In its slow gait our kit kangaroo sits down between strides, and its gear case must not touch the floor. This part takes that contact, up to the toy's whole weight of 1.2 N at every stride.

Heights are from the underside of the body plate, widths from the toy's middle. The plate has two 3.5 mm holes, 15.5 mm to each side, through bosses whose tops are 6 mm above the underside. The gear case hangs between them, 25 mm deep, and its bearing bosses reach 12.5 mm out. Crank discs turn from 19.5 mm outward. Their 6 mm hubs pass 12.5 mm down, with their axis 6.5 mm in front of the holes. The resting point should lie 27 to 31 mm down, or the feet cannot both reach the floor and clear it.

A pupil fits the part from below, after the gearbox. We need 30,000 a year.

The part is a U that passes under the gear case. Its posts are 3.8 mm wide and stand between 13.6 and 17.4 mm out, clear of the bearing bosses and the crank discs. They are 5 mm along the body, which leaves 1 mm to the crank hubs. The bar's underside is 29 mm down and its top 1.2 mm below the case.

Two split pegs snap through the plate, so the pupil needs no tool. Shoulders on the posts carry the load and the barbs only stop the guard falling out. Each barb overlaps its boss by 0.35 mm, with 0.25 mm of room so that it surely clicks in. The prongs are 1.1 mm thick and 7.75 mm long: 1.5 x 1.1 x 0.35 / 7.75² = 1% strain, which ABS bears.

It is injection moulded and parted through posts and pegs. The barbs point sideways along that parting, so they are no undercut.

The part in build123d (millimetres):

```python
"""Belly guard."""

from functools import cache
from math import radians, tan
from build123d import *

LEFT, RIGHT = -1, 1
SIDES = (LEFT, RIGHT)
DRAFT = 1
SNAP_SLIT = 1.2
BARB = 0.4
BARB_LONG = 1.3
BARB_SLOPE = 25
SNAP_ROOM = 0.25  # from a barb to the face that it catches on, with the peg pushed home
MOUNT_Y = 15.5
GUARD_WIDE = 5
GUARD_POST = 3.8
GUARD_DEEP = 29
GUARD_BAR = 2.8
GUARD_BOSS_TOP = 6
GUARD_PEG_D, GUARD_FORK = 3.4, -1.5


def slope(high, angle=DRAFT):
    return abs(high) * tan(radians(angle))


O, STANDING = [(0, 0)], (Align.CENTER, Align.CENTER, Align.MIN)


def post(places, d, z0, z1, taper=DRAFT, mode=Mode.ADD):
    """Round bosses or cored pockets, d across at z0 and narrowing toward z1."""
    high = abs(z1 - z0)
    with Locations([Location((*place, z0), (0 if z1 > z0 else 180, 0, 0)) for place in places]):
        if taper:
            Cone(d / 2, d / 2 - slope(high, taper), high, align=STANDING, mode=mode)
        else:
            Cylinder(d / 2, high, align=STANDING, mode=mode)


def split_peg(d, root, fork, seat):
    """A peg along z, split from z = fork; the barbs of its two prongs spring out along x over the face at z = seat."""
    barb, slit = seat + SNAP_ROOM, seat + 3 * BARB_LONG - fork
    with BuildPart() as peg:
        post(O, d, root, barb, 0)
        with BuildSketch(Plane.XY.offset(barb)):
            SlotOverall(d + 2 * BARB, d)
        extrude(amount=BARB_LONG, taper=BARB_SLOPE)
        with BuildSketch(Plane.XZ):
            with Locations((0, fork + slit / 2)):
                SlotOverall(slit, SNAP_SLIT, rotation=90)
        extrude(amount=d, both=True, mode=Mode.SUBTRACT)
    return peg.part


def outline(corners, plane=Plane.XY):
    """A polygon through (x, y) or (x, y, corner radius)."""
    anticlockwise = sum(a[0] * b[1] - a[1] * b[0] for a, b in zip(corners, [*corners[1:], corners[0]])) > 0
    with BuildSketch() as shape:
        Polygon(*(c[:2] for c in (corners if anticlockwise else corners[::-1])), align=None)
        for x, y, r in (c for c in corners if len(c) == 3):
            fillet(shape.vertices().sort_by_distance((x, y, 0))[0], r)
    return plane * shape.face()


def top_edges(piece):
    return piece.faces().sort_by(Axis.Z)[-1].outer_wire().edges()


@cache
def make_belly_guard():
    """x across, y up from the plate's underside, z along the body."""
    outer, inner, bar = MOUNT_Y + GUARD_POST / 2, MOUNT_Y - GUARD_POST / 2, GUARD_BAR - GUARD_DEEP
    with BuildPart() as guard:
        half = [(inner, bar, 0.8), (inner, 0), (outer, 0), (outer, -GUARD_DEEP, 2.2)]
        extrude(outline([*half, *((-x, *rest) for x, *rest in reversed(half))]), GUARD_WIDE / 2, taper=DRAFT)
        fillet(top_edges(guard).filter_by(lambda edge: edge.center().Y < -1), 1.2)
        mirror(about=Plane.XY)
        with Locations([Location((side * MOUNT_Y, 0, 0), (-90, 0, 0)) for side in SIDES]):
            add(split_peg(GUARD_PEG_D, GUARD_FORK, GUARD_FORK, GUARD_BOSS_TOP))
        with BuildSketch():
            with Locations([(side * MOUNT_Y, 0) for side in SIDES]):
                SlotOverall(-2 * GUARD_FORK, SNAP_SLIT, rotation=90)
        extrude(amount=GUARD_WIDE, both=True, mode=Mode.SUBTRACT)
    return guard.part


result = make_belly_guard()
```
